- Rear half of a server backup battery's case; it carries cells and board and clamps the lead from above.
- Datum, mm: x from the lead end, y rearward from the cells' axis, z from the underside.
- Chassis clip: body 142 x 21 x 26; top face ends at y = 5.6 until x = 38. At x = 142, two ribs, 1 wide and 1 proud, at y = 4.6 and 10. Above the top, 3 is free.
- Two cells, up to 18.6 x 65.2: axis z = 10.4, first at x = 5.8, 3 apart.
- Board: 17.6 wide, z = 21.35 to 22.35; until x = 39.7 it ends at y = 4.2.
- Front shell: meets at y = -1; walls 1.1; catch edges at y = -8.1, at x = 38, 73, 108 above, 73 below, and all corners.
- Fourteen 1.2 wires leave forward in two layers, x = 11.2 to 22.8, over a ledge at z = 24.7.
- Rating label: 98.4 x 15 x 0.1, its rear corner at the lead end cut 1.7 x 45°, sunk in the top face across both shells, centred at x = 90.4, y = 0.9.
- Loads: 50 N down mid-top; 30 N up on the wires.
- V-0; 300,000 a year.

The shell must locate the cells, catch the front shell and hold the wires down. I mould it in PC-ABS V0, pulled front to rear, so the long wall needs no draft and stays flat beside the cells.

- **Walls:** 1.1 mm, which leaves room for an 18.6 mm cell in the 21 mm body.
- **Cradles and stops:** ribs carry the cells in 18.9 mm pockets. Stops between the cells fix them lengthwise, with 0.4 mm of play either way.
- **Props:** six ribs above the board pass the 50 N down into it.
- **Hooks:** eight, with barbs that catch 0.45 mm. The thickest root is 1.6 mm, so strain is 1.5 x 1.6 x 0.45 / 7.3² = 2.0%.
- **Hood:** it rises 2.6 mm, with a 2 mm lip, and squeezes the nested wires from 2.1 to about 1.75 mm. Guides stop them spreading. A foot beside it reaches under the front shell, which helps hold it against the 30 N.

Slides form the labelled face, barbs and end ribs.

The part in CadQuery (millimetres):

```python
"""Rear shell. Carries cells, board and hood; its back wall is closed but for x = 5 to 38, where the first cell lies bare"""

import math

import cadquery as cq

LENGTH, WIDTH = 142, 21
HEIGHT = 26
EDGE_R, PLAY = 0.5, 0.1
CLEAR = 2 * PLAY  # outlasts the scatter of two mouldings
WALL, DRAFT, INSIDE_R = 1.1, 1, 0.3
FRONT, REAR, SEAM = -WIDTH / 2, WIDTH / 2, -1
STEP_X, STEP_Y = 38, 5.6
MIDDLE = 73
HOOD_X, HOOD_Y, HOOD_R = (3.6, 26), (2.5, -9.3), 2.5
HOOD_RISE, HOOD_T, CHEEK_R = 2.6, 2, 0.6
KEY_OUT, KEY_W, KEY_Y = 1, 1, (4.6, 10)
NOTCH_X = (MIDDLE - 35, MIDDLE, MIDDLE + 35)
NOTCH_Y = -8.1
SILL_Z = HEIGHT - 1.3
SILL_W = 2.6
APRON_Z = 19.6
HOOD_FOOT_X, CHEEK_Y = (24.2, 28.6), FRONT + SILL_W + CLEAR
BELLY_W = 7  # windows in the underside; the cells lie 1.2 above that face
HOOK_W, CORNER_HOOK_W, HOOK_T, LOW_HOOK_T, BARB, BARB_LAND = 3.6, 2.9, 2.6, 3, 0.45, 0.3
RIB, LONG_RIB, RIB_Y, CRADLE_Y, RIB_GAP, STOP_PITCH, LEAD_IN = WALL, 1.4, 6.4, 4, 7, 4, 0.5
PROP_X = (57.7, 95.5, 126)
CRADLE_X = (45, 78, 108)
EAR_D = 17.2
CELL_D = 18.4
CELL_L = 65
BUTTON_H = 0.4
CELL_START = 5.8
CELL_GAP, AXIS_Z, POCKET_D, STOP_PLAY, END_PLAY = 3, 10.4, 18.9, 0.4, 0.5
SHOULDER = CELL_L - BUTTON_H
CELL_X = (CELL_START, CELL_START + CELL_L + CELL_GAP)
RING_T = 0.25
STRIP_T = 0.3
RING_FACE = SHOULDER + RING_T
POCKETS = ((CELL_X[0] - STRIP_T - END_PLAY, CELL_X[0] + RING_FACE + STOP_PLAY), (CELL_X[1] - STOP_PLAY, CELL_X[1] + RING_FACE + END_PLAY))
BRIDGE = (POCKETS[0][1], POCKETS[1][0])
BULKHEAD = (POCKETS[0][0] - LONG_RIB, POCKETS[0][0])
BOARD_T = 1
BOARD_W = 17.6
INSULATOR_T = 1.5
BARRIER_Z, BARRIER_T = AXIS_Z + CELL_D / 2, RING_T
BOARD_Z = BARRIER_Z + BARRIER_T + INSULATOR_T
BOARD_TOP = BOARD_Z + BOARD_T
SLOT_Z = (BOARD_Z - 2 * CLEAR, BOARD_TOP + CLEAR)
BOARD_X = (CELL_X[0] + 0.5, CELL_X[1] + CELL_L - 0.5)
BOARD_STEP = (STEP_X + WALL + 0.6, STEP_Y - WALL - 0.3)
PAD_X = 17
LABEL_R = 0.6
RECESS = 0.15
LABEL, LABEL_AT, LABEL_CHAMFER = (98.4, 15), (90.4, 0.9), 1.7
WAYS = 7
WIRE_D = 1.2
EXIT_PITCH = 1.6
CHANNEL = (WAYS - 0.5) * EXIT_PITCH + WIRE_D
GUIDES = ((PAD_X - CHANNEL / 2 - LONG_RIB, PAD_X - CHANNEL / 2), (PAD_X + CHANNEL / 2, HOOD_X[1]))


def block(x, z, y):
    """A rectangle drawn at y[0] and drafted toward y[1]."""
    plane = cq.Plane((sum(x) / 2, y[0], sum(z) / 2), (1, 0, 0), (0, y[1] - y[0], 0))
    return cq.Workplane(plane).rect(x[1] - x[0], z[1] - z[0]).extrude(abs(y[1] - y[0]), taper=DRAFT)


def lofted_block(x, z, y):
    """A block lofted between its two end rectangles."""
    plane = cq.Plane((sum(x) / 2, y[0], sum(z) / 2), (1, 0, 0), (0, y[1] - y[0], 0))
    width, height, depth = x[1] - x[0], z[1] - z[0], abs(y[1] - y[0])
    narrowing = 2 * depth * math.tan(math.radians(DRAFT))
    return (
        cq.Workplane(plane)
        .rect(width, height)
        .workplane(offset=depth)
        .rect(width - narrowing, height - narrowing)
        .loft()
    )


def box(x, y, z):
    middle = (sum(x) / 2, sum(y) / 2, sum(z) / 2)
    return cq.Workplane("XY", origin=middle).box(abs(x[1] - x[0]), abs(y[1] - y[0]), abs(z[1] - z[0]))


def about(middle, size):
    return middle - size / 2, middle + size / 2


def half_body(back):
    """The solid outside of the shell whose back wall is at y = back; its label face is flat."""
    body = lofted_block((0, LENGTH), (0, HEIGHT + 1), (SEAM, back))
    body = body.cut(box((-1, LENGTH + 1), (-WIDTH, WIDTH), (HEIGHT, HEIGHT + 2)))
    if back == REAR:
        body = body.cut(lofted_block((-2, STEP_X + 2 * PLAY), (-2, HEIGHT + 2), (REAR + 1, STEP_Y)))
    backs = body.faces("|Y").filter(lambda face: abs(face.Center().y) > abs(SEAM) + 1)
    edges = [edge for face in backs.vals() for edge in sorted(face.Edges(), key=lambda edge: edge.Center().x)[:-1]]
    return body.newObject(edges).fillet(EDGE_R)


def half_room():
    across, high = (WALL, LENGTH - WALL), (WALL, HEIGHT - WALL)
    room = block(across, high, (SEAM, STEP_Y - WALL))
    room = room.union(block((STEP_X + WALL, across[1]), high, (SEAM, REAR - WALL)))
    return room.edges().filter(lambda edge: edge.Center().y > 0).fillet(INSIDE_R)


def pockets(back):
    """What both shells leave free: the cells with the windows under them, and the label's recess."""
    free = (
        cq.Workplane("XY")
        .add(label_outline())
        .toPending()
        .offset2D(CLEAR)
        .extrude(-RECESS)
        .translate((*LABEL_AT, HEIGHT))
    )
    inside = about(0, WIDTH - 2 * WALL)
    for span in POCKETS:
        pocket = (
            cq.Workplane("YZ", origin=(span[0], 0, AXIS_Z))
            .circle(POCKET_D / 2)
            .extrude(span[1] - span[0])
            .intersect(box(span, inside, about(AXIS_Z, POCKET_D + 1)))
            .union(box(span, inside, about(AXIS_Z, RIB_GAP - 1)))
        )
        free = free.union(pocket).union(block(span, (-1, AXIS_Z), (SEAM, BELLY_W * back / WIDTH)))
    return free


def label_outline():
    x, y = LABEL[0] / 2, LABEL[1] / 2
    corners = [(-x, -y), (x, -y), (x, y), (LABEL_CHAMFER - x, y), (-x, y - LABEL_CHAMFER)]
    outline = cq.Wire.makePolygon([cq.Vector(*corner) for corner in corners], close=True)
    return outline.fillet2D(LABEL_R, outline.Vertices())


def board_slot(back, x):
    """The way of the board's edge into a shell, with lead-ins on props and ribs"""
    way, (low, high) = back / REAR, SLOT_Z
    rib, edge = way * RIB_Y, way * (BOARD_W / 2 + CLEAR)
    points = [(SEAM, low - LEAD_IN), (rib, low - LEAD_IN), (rib + 2 * way * LEAD_IN, low), (edge, low), (edge, high),
              (SEAM + 4 * way * LEAD_IN, high), (SEAM, high + LEAD_IN)]
    return cq.Workplane("YZ", origin=(x[0], 0, 0)).polyline(points).close().extrude(x[1] - x[0])


def hood():
    """The plate that clamps the wires on the sill; under it stand two cheeks and the wires' guides"""
    (root, lip), width = HOOD_Y, HOOD_X[1] - HOOD_X[0]
    plate = block(BULKHEAD, (APRON_Z, HEIGHT + HOOD_RISE), (STEP_Y, CHEEK_Y))
    plate = plate.union(block(HOOD_FOOT_X, (HEIGHT - HOOK_T, HEIGHT + HOOD_RISE), (STEP_Y, CHEEK_Y)))
    for x in GUIDES:
        plate = plate.union(block(x, (SILL_Z + PLAY, HEIGHT + HOOD_RISE), (root, lip)))
    slope = cq.Plane((0, root, HEIGHT - WALL / 2), (1, 0, 0), (0, HOOD_RISE, root - lip))
    plate = plate.cut(cq.Workplane(slope).rect(2 * LENGTH, 2 * LENGTH).extrude(HEIGHT))
    profile = [(root, HEIGHT), (lip, HEIGHT + HOOD_RISE), (lip, HEIGHT + HOOD_RISE - HOOD_T), (root, HEIGHT - WALL)]
    roof = cq.Workplane("YZ", origin=(HOOD_X[0], 0, 0)).polyline(profile).close().extrude(width)
    plate = plate.union(roof.edges("|X and <Y").edges("<Z").fillet(EDGE_R))
    corner = cq.selectors.NearestToPointSelector((BULKHEAD[1], sum(HOOD_Y) / 2, HEIGHT))
    plate = plate.edges(corner).fillet(CHEEK_R)
    return plate.intersect(box(HOOD_X, (lip, lip + WIDTH), (0, HEIGHT + HOOD_RISE)).edges("|Z").fillet(HOOD_R))


root, tip, catch = REAR - WALL / 2, FRONT + WALL + PLAY, NOTCH_Y - CLEAR
top = (HEIGHT - HOOK_T, HEIGHT - WALL / 3)
shell = half_body(REAR).cut(half_room())
for x in PROP_X + CRADLE_X:  # cradles
    shell = shell.union(block(about(x, LONG_RIB), (WALL / 2, AXIS_Z - RIB_GAP / 2), (root, CRADLE_Y)))
    shell = shell.union(block(about(x, RIB), (AXIS_Z + RIB_GAP / 2, HEIGHT - WALL / 2), (root, RIB_Y)))
shell = shell.cut(pockets(REAR))
for n in (-1, 0, 1):  # stops between the cells
    shell = shell.union(block(BRIDGE, about(AXIS_Z + n * STOP_PITCH, RIB), (root, RIB_Y)))
for x in PROP_X + NOTCH_X:  # props lead a thumb's push through board and insulator into the cells
    shell = shell.union(block(about(x, LONG_RIB), (SLOT_Z[1], HEIGHT - WALL / 2), (root if x > STEP_X else STEP_Y, SEAM)))
shell = shell.cut(board_slot(REAR, (BOARD_STEP[0], BOARD_X[1])))
shell = shell.union(block(BULKHEAD, (WALL / 2, HEIGHT - WALL / 2), (STEP_Y, SEAM)))
# Hooks
for x in NOTCH_X:
    shell = shell.union(block(about(x, HOOK_W), top, (root, tip)))
shell = shell.union(block(HOOD_FOOT_X, top, (STEP_Y, CHEEK_Y)))  # the hood's foot, which the front shell holds down
shell = shell.union(block(BRIDGE, (WALL / 3, HOOK_T), (root, tip)))
for x in ((WALL / 2, CORNER_HOOK_W), (POCKETS[1][1], LENGTH - WALL / 2)):
    for z in (top, (WALL / 3, LOW_HOOK_T)):
        shell = shell.union(block(x, z, (root, tip)))
under = WALL + PLAY + (SEAM - catch) * math.sin(math.radians(DRAFT))
barb = ((SEAM, 0), (SEAM, WALL + PLAY), (catch, under), (catch, under - PLAY - BARB), (catch - BARB_LAND, under - PLAY - BARB), (tip, under), (tip, 0))
barbs = cq.Workplane("YZ").polyline(barb).close().extrude(LENGTH)
shell = shell.cut(barbs).cut(barbs.mirror("XY", (0, 0, HEIGHT / 2)))
for x in (0, LENGTH):
    shell = shell.cut(block(about(x, 2 * (WALL + 3 * PLAY)), (-1, HEIGHT + 1), (tip, SEAM)))
shell = shell.intersect(half_body(REAR).union(half_body(FRONT)))
ear = (  # ear over the end of the bared cell
    cq.Workplane("YZ", origin=(BULKHEAD[1] - WALL, 0, AXIS_Z))
    .circle(EAR_D / 2)
    .extrude(WALL)
    .intersect(box((0, LENGTH), (STEP_Y - WALL / 2, REAR), (0, HEIGHT)))
)
shell = shell.union(ear)
for y in KEY_Y:
    shell = shell.union(box((LENGTH - WALL / 2, LENGTH + KEY_OUT), about(y, KEY_W), (WALL / 2, HEIGHT)))
shell = shell.union(hood())

result = shell
```
